- Job: the front end of an air piston, which pushes a spindle's drawbar nut to open the tool holder.
- Datum: the rear face of the hardened steel nut, 10.1 mm across with flats 7 mm apart. Distances run rearward.
- Keep 0.5 mm clear of it while it spins. The piston then moves 1.3 mm forward. Turning ears, 12.5 mm across, end 1 mm ahead of the datum.
- The piston's rod, 9.9 mm across, ends at 3 mm. A 0.5 mm ring shim, 5 x 10 mm, lies on it to set the gap. A hole in the rod may be 5 mm wide at most.
- The rod slides in a liner's 10 mm bore, which also ends at 3 mm. With the cylinder off, the pad must hold the piston there against a 150 N spring.
- A 2 mm carbon runs through the pad to the drawbar's centre. Its 4 mm collar starts at 10.5 mm and must stop after 2.5 mm of wear.
- Push: 750 N if the holder sticks. No seizing if the nut still turns; it works at 80,000 rpm.
- 1,000 yearly.

Pushing, retaining the piston and guiding the carbon all lie on one axis, so the pad is a headed, hollow screw.

The 13 mm head is wider than the liner's 10 mm bore and cannot follow the piston into it. It is 2 mm thick, which fills the space between gap and shim. Its flat face bears on about 57 mm² of the nut, so 750 N gives 13 MPa. The push passes through head and shim to the rod, and not through the thread. Two flats 11 mm apart take a spanner and are still wider than the bore.

The stem has an M5 x 0.5 thread. The fine pitch leaves a 1.05 mm wall between the 4.2 mm relief and the 2.1 mm carbon bore. There the retained spring pulls with 150 / 10.4 mm² = 14 MPa. The stem is 5.5 mm long, so that its end stops the carbon's collar after 2.5 mm of wear.

Bronze on hardened steel stands a brief, light touch while the shaft runs down. It does not stand the full push at speed: at 80,000 rpm the nut's rim runs at 42 m/s, where dry bronze under 13 MPa overheats and seizes. The pad alone misses that need, so the machine's control must keep air from the cylinder until the shaft stands still. The pad is turned from bar and the flats are milled.

The part in OpenSCAD (millimetres):

```openscad
// Push pad. z = 0 is its front face, 0.5 mm behind the brief's datum; z runs rearward.

$fn = 96;

EDGE = 0.3;
PAD_THREAD = [5, 0.5];
STUD_RELIEF = 1.3;
PAD_D = 13;  // its head keeps piston and spring in the liner when the cylinder is off
PAD_AF = 11;
PAD_T = 2;
PAD_STEM = 5.5;
PAD_END = PAD_T + PAD_STEM;
CARBON_D = 2;
BORE_D = CARBON_D + 0.1;
BORE_CHAMFER = 0.5;
eps = 0.01;

function relief(thread) = thread[0] - 1.6 * thread[1];

// Half the section of the pad, head at the bottom.
module section() {
    polygon([
        [PAD_D / 2 - EDGE, 0],
        [PAD_D / 2, EDGE],
        [PAD_D / 2, PAD_T],
        [relief(PAD_THREAD) / 2, PAD_T],
        [relief(PAD_THREAD) / 2, PAD_T + STUD_RELIEF],
        [PAD_THREAD[0] / 2, PAD_T + STUD_RELIEF],
        [PAD_THREAD[0] / 2, PAD_END - EDGE],
        [PAD_THREAD[0] / 2 - EDGE, PAD_END],
        [BORE_D / 2, PAD_END],
        [BORE_D / 2, BORE_CHAMFER],
        [BORE_D / 2 + BORE_CHAMFER, 0]
    ]);
}

module flats(across, z0, z1, count = 2) {
    for (i = [0 : count - 1])
        rotate([0, 0, i * 360 / count])
            translate([across / 2, -10, z0 - eps])
                cube([5, 20, z1 - z0 + 2 * eps]);
}

difference() {
    rotate_extrude() section();
    flats(PAD_AF, 0, PAD_T);
}
```
